In a narrow open water tank, a carrier with a long tube is set down on two seats, one at each end of the tank. This piece holds up one seat.

- The seat's underside lies 445 mm above the tank's bottom. The seat is 200 mm wide and reaches 80 mm out from the end wall.
- The carrier's leg comes down on the seat 32 mm from the end wall. Its tip is 140 mm wide and 12 mm thick.
- At one end of the tank, pipes of 60 mm pass through the wall, their axes 221 mm to one side of the seat's middle.
- Load: half of carrier and tube, 600 kg or 5.9 kN, set down gently.
- It stands under water all the time, and is never taken out.
- Four are needed a year.

A short post under water, loaded straight down, can be a piece of hollow section with square-cut ends. It is sawn from 304 stainless tube of 120 x 60 x 3 mm, 445 mm long, which welds to the stainless tank and needs no paint.

The 60 mm side stands out from the end wall, so the post's middle lies 30 mm from it. The leg comes down at 32 mm, so the load is almost central. The 120 mm side runs across, under most of the leg's 140 mm tip, and stays 131 mm clear of the pipes.

Strength doesn't decide the wall: 5,900 N on about 1,000 mm² is 6 MPa, and a post this short won't buckle. The 3 mm wall is simply easy to weld to bottom, end wall and seat.

The part in build123d (millimetres):

```python
"""Seat post."""

from build123d import *

FLOOR_T = 3
CARRIER_Z = (2160, 2420)
SEAT_DEPTH = 1240  # how far the carrier is lowered to stand in the narrow tank
LEG_H = 630
J_T = 8  # thickness of the seat, which lies on the post
SILL_H = 80
RIM = (120, 60)  # width, height
RIB_WALL = 3
VESSEL_T = 4
PAD_T = 10
SILL_TOP = FLOOR_T + PAD_T + SILL_H


def box_tube(length, width, height, wall):
    """Hollow section along X, about its middle."""
    with BuildPart() as part:
        with BuildSketch(Plane.YZ):
            RectangleRounded(width, height, 2 * wall)
            RectangleRounded(width - 2 * wall, height - 2 * wall, wall, mode=Mode.SUBTRACT)
        extrude(amount=length / 2, both=True)
    return part.part


SEAT_POST_Z = (SILL_TOP + VESSEL_T, CARRIER_Z[1] - LEG_H - SEAT_DEPTH - J_T)

result = box_tube(SEAT_POST_Z[1] - SEAT_POST_Z[0], *RIM, RIB_WALL)
```
